- A round, glossy dark cover in the middle of a cleaning robot's grip, where the palm rests. It closes the hole above the fan motor.
- It sits in a plated rim. Datum: the rim's ledge, z = 0.
- The ledge runs from 13.4 to 15.5 mm radius. The rim's bore is 31.0 mm at the ledge and 31.1 mm at its top, z = 3.0.
- The motor's end lies 7.8 mm below the ledge.
- It should feel level with the rim, and its edge must not catch the hand.
- It sees skin, cleaning spray and scratches, and a firm press of the palm.
- 60,000 are needed a year.

Polycarbonate, moulded in a polished cavity, gives the gloss straight from the tool and withstands a press of the palm. Left bare, it wouldn't withstand the rest: it scratches easily, and window cleaner with ammonia attacks it. The dome and the outside of the skirt therefore get a UV-cured hard coat, about 0.01 mm thick, which the gap in the rim easily takes. The cap stands on its foot while it is sprayed, so the face for the bond stays bare.

The cap is a shallow dome with a short skirt, 1.5 mm thick throughout so that no sink mark shows on the polished face. The skirt is 30.8 mm across, which leaves 0.1 mm a side in the rim at the ledge, or 0.09 mm with the coat on. It stands on the ledge over its whole thickness, so a press goes straight into the rim, and the bond has a flat face.

The dome's edge lies at z = 2.7, 0.3 mm below the rim's top. The rim thus covers the edge and the palm can't catch it. The middle rises to z = 3.2, just above the rim, so the surface still feels level. Nothing reaches below the ledge, so the motor's space stays free.

CAD program (build123d, mm):

```python
"""Cap. Here z = 0 is the pane that the robot cleans; the rim's ledge, the brief's datum, is at z = 82.8."""

from build123d import *

CAP_INNER_D = 31
CAP_SEAT_Z = 81.5
CAP_TOP_Z = 86
CAP_LEDGE_Z = CAP_SEAT_Z + 1.3

# Drawn without the hard coat, 0.01 thick, on the dome and the outside of the skirt
r, edge, t = CAP_INNER_D / 2 - 0.1, CAP_TOP_Z - 0.5, 1.5
with BuildPart() as cap:
    with BuildSketch(Plane.XZ):
        with BuildLine():
            outside = TangentArc((0, CAP_TOP_Z), (r - 0.05, edge), tangent=(1, 0))
            inside = TangentArc((0, CAP_TOP_Z - t), (r - t - 0.05, edge - t + 0.1), tangent=(1, 0))
            Polyline(outside @ 1, (r, CAP_LEDGE_Z), (r - t, CAP_LEDGE_Z), inside @ 1)
            Line(inside @ 0, outside @ 0)
        make_face()
    revolve(axis=Axis.Z)

result = cap.part
```
